- Purpose: keep dew off the back of an air conditioner's cold air duct, which faces the wall.
- Air in the duct is at 12 °C; the room is at 27 °C and 60 % humidity, with a dew point of 18.6 °C. The duct wall is 2.5 mm polystyrene.
- Datum: duct's middle, wall face, underside of the unit; mm.
- Surface to cover: 600 long. It rises at 35° from the duct's lip, 99 out and 10 up, curves upward with a radius of about 75, meets a gutter's floor at 134 up, and follows the gutter's back, 25 out, to 180 up.
- Standing on that surface: ribs 2.8 thick at ±42, ±126, ±214 and ±300, from 98 up; claws 25 wide at −107 and +155, up to 37, each an arm 12 wide, up to 19, between two forks 3.2 thick, centred 11 to either side; legs 4 thick at 0 and ±276, up to 30; bosses about 9 across at −150 and +275, 42.5 up.
- Lagged pipes run behind it: 18 across, centred 20 out and 28 up; 16.4 across, centred 15 out and 57 up.
- Hooks on the shell's floor slide in below it, up to 9.4 up.
- 300,000 a year.

The bare wall would sweat. With film coefficients of 30 W/m²K inside and 8 outside, its back sits at about 16 °C, under the dew point. Adding 6 mm of closed-cell foam at 0.04 W/mK brings the surface to 27 − 15 × 0.125 / 0.324 = 21 °C. Closed cells also keep water out of the foam.

At 6 mm the lining still clears the nearer pipe's lagging by about 7 mm.

It is one moulded piece, 596 mm long to fit between the end ribs, shaped to the duct so that it lies on the curve without being forced. It also fills the corner under the gutter, where a bent sheet would bridge and leave a cold pocket.

The other ribs, the claws, legs and bosses pass through slots and holes, 5 mm wide at the ribs and at the claws' forks. Up to 22 up, the space between each claw's forks is cut out too, for the arm, which must be free to spring upward. All are cut straight through towards the duct, so the lining goes on straight from behind. The ribs themselves stay bare.

The lining runs on to 97 out, and between each claw's forks it comes down to 22 up. If it ended at 86 out and had one 28 mm notch for each whole claw, it would leave duct wall bare, which sits at about 16 °C and sweats: the last 15 mm to the lip, and about 19 × 33 mm between the forks of each claw.

Near the lip the underside stays at 10 up, so that the shell's hooks pass with 0.6 mm to spare, and the foam thins from 6 mm to 1.3 mm. At 2 mm its surface is only just at the dew point: 27 − 15 × 0.125 / 0.224 = 18.6 °C. Dew can therefore still form on the last 3 to 4 mm of the lip, and on about 3 cm² of bare wall around each claw's arm.

The part in CadQuery (millimetres):

```python
"""Scroll lining."""

import math
import cadquery as cq

WALL = 2.5
RELEASE_MARKS = [(-142, -49), (120, -49)]
MID = -35
DUCT = 300  # half its width
SCROLL = ((-100, 12.5), 35, (49, (72, 55), (73, 60)))
BACK = [(-25, 134), (-24, 195), (-12.5, 255), (-12, 283.1)]
GUTTER_END = [(-63, 164.5), (-38.5, 134.5), (-25, 134.5), (-24.3, 164.5)]
SCROLL_LINING, LINING_FRONT, LINING_LOW, LINING_TOP = 6, -97, 10, 180  # the shell's hooks pass below it
BACK_RIBS = (42, 126, 214, DUCT)
FLOOR_HOOKS = (-276, 0, 276)
BOSS_D = 7.4
HOLDERS = (-150, 275)
HOLDER_AT = (-26, 42.5)
CLAWS = [x - MID for x, _ in RELEASE_MARKS]
CLAW_W = 12
ARM_ROOM = 22  # top of the room for a claw's arm, which springs upward


def polar(radius, angle, centre):
    a = math.radians(angle)
    return centre[0] + radius * math.cos(a), centre[1] + radius * math.sin(a)


def region(run, shift):
    """The space inside a run of a line and left-hand arcs, shifted to its right."""
    start, heading, (length, *arcs) = run
    at = polar(shift, heading - 90, start)
    profile = cq.Workplane("YZ").moveTo(*polar(-10, heading, at))  # from before the lip; LINING_FRONT cuts it off
    at = polar(length, heading, at)
    profile = profile.lineTo(*at)
    for radius, turn in arcs:
        centre = polar(radius + shift, heading + 90, at)
        middle = polar(radius + shift, heading - 90 + turn / 2, centre)
        at = polar(radius + shift, heading - 90 + turn, centre)
        profile = profile.threePointArc(middle, at)
        heading += turn
    return profile.close().extrude(DUCT - 2, both=True)


def prism(*points):
    return cq.Workplane("YZ").polyline(points).close().extrude(DUCT - 2, both=True)


floor, back = GUTTER_END[2][1] - 0.8, BACK[0][0]
lining = (
    region(SCROLL, WALL + SCROLL_LINING)
    .union(prism((-40, floor), (-30, 100), (back + SCROLL_LINING - 1.7, 100), (back + SCROLL_LINING, floor)))
    .cut(region(SCROLL, WALL))
    .intersect(prism((LINING_FRONT, LINING_LOW), (0, LINING_LOW), (0, floor), (LINING_FRONT, floor)))
    .union(prism((back, floor), (back + SCROLL_LINING, floor), (back + SCROLL_LINING + 0.76, LINING_TOP), (back + 0.76, LINING_TOP)))
)

rib_slots = (
    cq.Workplane("XZ")
    .pushPoints([(s * x, LINING_TOP) for x in BACK_RIBS[:-1] for s in (-1, 1)])
    .slot2D(170, 5, 90)
    .extrude(100)
)
fork_slots = (
    cq.Workplane("XZ")
    .pushPoints([(x + s * (CLAW_W - 1), 0) for x in CLAWS for s in (-1, 1)])
    .slot2D(76, 5, 90)
    .extrude(100)
)
claw_notches = (  # from fork to fork, for the arm
    cq.Workplane("XZ")
    .pushPoints([(x, 0) for x in CLAWS])
    .rect(2 * (CLAW_W - 1), 2 * ARM_ROOM)
    .extrude(100)
)
hook_slots = (
    cq.Workplane("XZ")
    .pushPoints([(x, 0) for x in FLOOR_HOOKS])
    .slot2D(62, 5.5, 90)
    .extrude(100)
)
holder_holes = (
    cq.Workplane("XZ")
    .pushPoints([(x, HOLDER_AT[1]) for x in HOLDERS])
    .circle(BOSS_D / 2 + 1)
    .extrude(100)
)

result = lining.cut(rib_slots).cut(fork_slots).cut(claw_notches).cut(hook_slots).cut(holder_holes)
```
